We need a holder that grips an ordinary pen on the sliding plate of a plotter. Users change pens by hand, without tools, and barrels vary from 9 to 12 mm; pens weigh up to 30 g.

The plate is vertical, with two M3 threads on its centre line, 32 mm apart. Take the lower one as datum. The pen leans 10 degrees, its top away from the plate. For an 11.4 mm barrel the tip is 7 mm ahead of the plate and 40.5 mm below the datum. Four screw heads, 6 mm across and 2.2 mm high, sit on the plate 7.5 mm either side of the centre line, at 11.5 and 21.5 mm up.

The tip is pushed up with as much as 2.1 N and dragged sideways in every direction, and the pen must not rock. Weight adds to the writing force. Plan for 1,500 a year.

A plain round bore fits one barrel and lets the others rock. Behind the pen I cut a 90 degree V, so any barrel from 8 mm to just under 14 mm lies on two lines. An M4 thumb screw presses it in from the front. The V reaches 9 mm below the screw and 10 mm above it, so the push lands between its ends.

The bore is cut at 10 degrees through an upright ring of 21 mm diameter and 13 mm height. Only the rear of the ring rises farther to lengthen the V, which saves weight.

The ring stands on a spine 8 mm wide, which passes between the four screw heads with 0.5 mm each side. The spine is 9 mm thick above and 5 mm below. The pen leans in towards the plate there, and a screw head on 9 mm would touch it.

It is milled from aluminium in three set-ups, the bore on an angle plate, then anodised.

The part in FreeCAD (millimetres):

```python
"""Pen holder. A ring with a slanted bore on a spine; its rear rises as a seat. Origin: on the spine's back, level with the middle of the ring, 13 above the lower thread; x points to the plate. The constants count heights from the plotter's table, where the lower thread is at 82."""

import math
import FreeCAD as App
import Part
from FreeCAD import Vector

PLATE = 3
M4 = 4
CLEAR_M3 = 3.4
BLOCK_HEIGHT = 10
CARRIAGE_X = 234
PEN_PLATE_BACK = CARRIAGE_X - BLOCK_HEIGHT
PEN_PLATE_X = PEN_PLATE_BACK - PLATE
PEN_TIP_X = 214
PEN_TIP_Z = 41.5
PEN_TILT = 10
PEN_GRIP_D = 11.4
RING_Z, RING_HEIGHT, RING_D, RING_BORE, RING_SHIFT = 95, 13, 21, 14, 1.25
SPINE_WIDTH, SPINE_TOP, SPINE_BOTTOM, SPINE_UPPER, SPINE_LOWER, NECK_R = 8, 119, 78, 9, 5, 3.5
SEAT_OUT, SEAT_TOP, SEAT_R = 16, 107.5, 3.5  # behind the pen the bore is a 90 degree V, from 9 below the thumb screw to 10 above it
HOLDER_SCREW_Z = (82, 114)
THUMB_Z = 97.5
BORE_OUT = PEN_PLATE_X - PEN_TIP_X + (RING_Z - PEN_TIP_Z) * math.tan(math.radians(PEN_TILT)) + (RING_BORE - PEN_GRIP_D) / math.sqrt(2) / math.cos(math.radians(PEN_TILT))


def ring_profile():
    centre = -BORE_OUT - RING_SHIFT
    radius, side = RING_D / 2, SPINE_WIDTH / 2
    # the neck's fillets touch both the ring and the spine's sides
    reach = radius + NECK_R
    turn = math.acos((side + NECK_R) / reach)
    neck_x = centre + reach * math.sin(turn)
    touch_x, touch_y = centre + radius * math.sin(turn), radius * math.cos(turn)
    mid_x = neck_x - NECK_R * math.sin(turn / 2)
    mid_y = side + NECK_R - NECK_R * math.cos(turn / 2)
    edges = [
        Part.LineSegment(Vector(0, -side, 0), Vector(0, side, 0)).toShape(),
        Part.LineSegment(Vector(0, side, 0), Vector(neck_x, side, 0)).toShape(),
        Part.Arc(Vector(neck_x, side, 0), Vector(mid_x, mid_y, 0), Vector(touch_x, touch_y, 0)).toShape(),
        Part.Arc(Vector(touch_x, touch_y, 0), Vector(centre - radius, 0, 0), Vector(touch_x, -touch_y, 0)).toShape(),
        Part.Arc(Vector(touch_x, -touch_y, 0), Vector(mid_x, -mid_y, 0), Vector(neck_x, -side, 0)).toShape(),
        Part.LineSegment(Vector(neck_x, -side, 0), Vector(0, -side, 0)).toShape(),
    ]
    return Part.Face(Part.Wire(edges))


def bore_profile():
    """Round in front and a 90 degree V behind: pens of 8 to 14 lie on two lines."""
    flank, bottom = RING_BORE / 2 / math.sqrt(2), SEAT_R / math.sqrt(2)
    apex = 2 * (flank - bottom)
    edges = [
        Part.Arc(Vector(flank, flank, 0), Vector(-RING_BORE / 2, 0, 0), Vector(flank, -flank, 0)).toShape(),
        Part.LineSegment(Vector(flank, -flank, 0), Vector(apex + bottom, -bottom, 0)).toShape(),
        Part.Arc(Vector(apex + bottom, -bottom, 0), Vector(apex + SEAT_R, 0, 0), Vector(apex + bottom, bottom, 0)).toShape(),
        Part.LineSegment(Vector(apex + bottom, bottom, 0), Vector(flank, flank, 0)).toShape(),
    ]
    return Part.Face(Part.Wire(edges))


holder = ring_profile().translated(Vector(0, 0, -RING_HEIGHT / 2)).extrude(Vector(0, 0, SEAT_TOP - RING_Z + RING_HEIGHT / 2))
holder = holder.cut(Part.makeBox(RING_D, RING_D, RING_HEIGHT, Vector(-SEAT_OUT - RING_D, -RING_D / 2, RING_HEIGHT / 2)))
upper = Part.makeBox(SPINE_UPPER, SPINE_WIDTH, SPINE_TOP - RING_Z, Vector(-SPINE_UPPER, -SPINE_WIDTH / 2, 0))
lower = Part.makeBox(SPINE_LOWER, SPINE_WIDTH, RING_Z - SPINE_BOTTOM, Vector(-SPINE_LOWER, -SPINE_WIDTH / 2, SPINE_BOTTOM - RING_Z))
holder = holder.fuse(upper).removeSplitter().fuse(lower).removeSplitter()

bore = bore_profile().translated(Vector(0, 0, -RING_D)).extrude(Vector(0, 0, 2 * RING_D))
tilt = App.Placement(Vector(-BORE_OUT, 0, 0), App.Rotation(Vector(0, 1, 0), -PEN_TILT))
holder = holder.cut(bore.transformed(tilt.toMatrix()))

for z in HOLDER_SCREW_Z:
    holder = holder.cut(Part.makeCylinder(CLEAR_M3 / 2, SPINE_UPPER, Vector(0, 0, z - RING_Z), Vector(-1, 0, 0)))
holder = holder.cut(Part.makeCylinder(M4 / 2, RING_D, Vector(-BORE_OUT, 0, THUMB_Z - RING_Z), Vector(-1, 0, 0)))

result = holder.removeSplitter()
Part.show(result)
```
